Where the robot's arm leaves the torso, a gap shows between the covers and the arm's root. I would like a ring that closes it and comes off by hand, because screws lie beneath.

Take z = 0 at the joint's seam, positive outward. The root carries a stretched silicone band, 82.4 mm across, from −7.6 to −0.2. The covers have an 85 mm hole round it, in a flat face at −1 that is 100 mm across. From 0.5 outward the arm's first link begins: 82 mm across, turning ±178°, and it must not rub.

Drips and dust only, no load. Two to a robot, 80 a year.

The silicone band is the natural thing to hold on to. A bore of 82.1 mm squeezes it by 0.3 on the diameter if the ring is closed, so such a ring pushes on, stays, and pulls off without tools, but only while the first link is off. With the arm on, it would miss your wish: the link is a painted casting with a bare 0.05 mm all round in this bore, and further out it is 85 mm across. So the ring is sawn through once, with a 1 mm blade. It springs open by hand, slides out over the link and hangs on the thinner neck further out, clear of the screws. On the band it sits 0.3 mm wider, with the slit 2 mm open: turn that to the bottom, where drips run off. In place of the squeeze, the ring's own spring, about 0.8 N at the slit, holds its 13 g, and as the joint's axis is level, its weight does not pull it off. Even a link 1 mm too large widens the ring by only 0.9, which takes three times that force, 2.4 N, so fingers are enough. An uncut ring would have to be fitted before that link, and to reach the screws beneath, you would have to take the link off first, with the arm held, as it all hangs on this link. Its own screws lie outside the ring and need a key.

A short sleeve, 83.7 mm outside with a wall of 0.8, reaches 4 mm into the covers' hole. The covers are printed and painted, so the hole can come out 0.3 mm small and 0.3 out of place. A sleeve of 84.7 mm would have 0.15 of play all round as turned and none on the band, and might not go in. With the slit ring 0.3 wider on the band, the play is 0.5, and the hole can take up 0.45 of it. The flange outside is 104 mm across, 2 mm beyond the flat face on every side, so it hides the edge. It is 3 mm thick, with a sloped rim. Toward the turning link the bore opens as a cone to 87.1 mm, which on the band leaves 1 mm beside the link where it begins and more further out.

The ring is turned from black acetal tube in two set-ups, and sawn through last. Tube wastes far less than rod for such a thin ring, and the colour goes right through, so it needs no paint.

The part in CadQuery (millimetres):

```python
"""Shoulder bezel."""

import cadquery as cq

SHOULDER_X = 197
SKIN = 82  # the link, across
ARM_HOLE = 85
BEZEL_D, BEZEL_FACE = 100, SHOULDER_X - 1  # the ring round each arm's root, and the flat that it lies on


def make_shoulder_bezel():
    """It is pushed over the arm root's seam ring, and closes the gap to the shells; z = 0 is the seam."""
    bore, face = SKIN + 0.1, BEZEL_FACE - SHOULDER_X
    edge = 0.2  # lead-in on turned edges
    inner, spigot, rim = bore / 2, (ARM_HOLE - 1.3) / 2, BEZEL_D / 2 + 2
    profile = [
        (inner, -5 + edge),
        (inner + edge, -5),
        (spigot - edge, -5),
        (spigot, -5 + edge),
        (spigot, face),
        (rim - edge, face),
        (rim, face + edge),
        (rim, 1),
        (BEZEL_D / 2, 2),
        (inner + 2.5, 2),
        (inner, -0.2),
    ]
    bezel = cq.Workplane("XZ").polyline(profile).close().revolve(360, (0, 0), (0, 1))
    # the saw cut, with which it opens over the arm's first link
    saw_cut = cq.Workplane("XY").box(BEZEL_D, 1, 20).translate((BEZEL_D / 2, 0, 0))
    return bezel.cut(saw_cut)


result = make_shoulder_bezel()
```
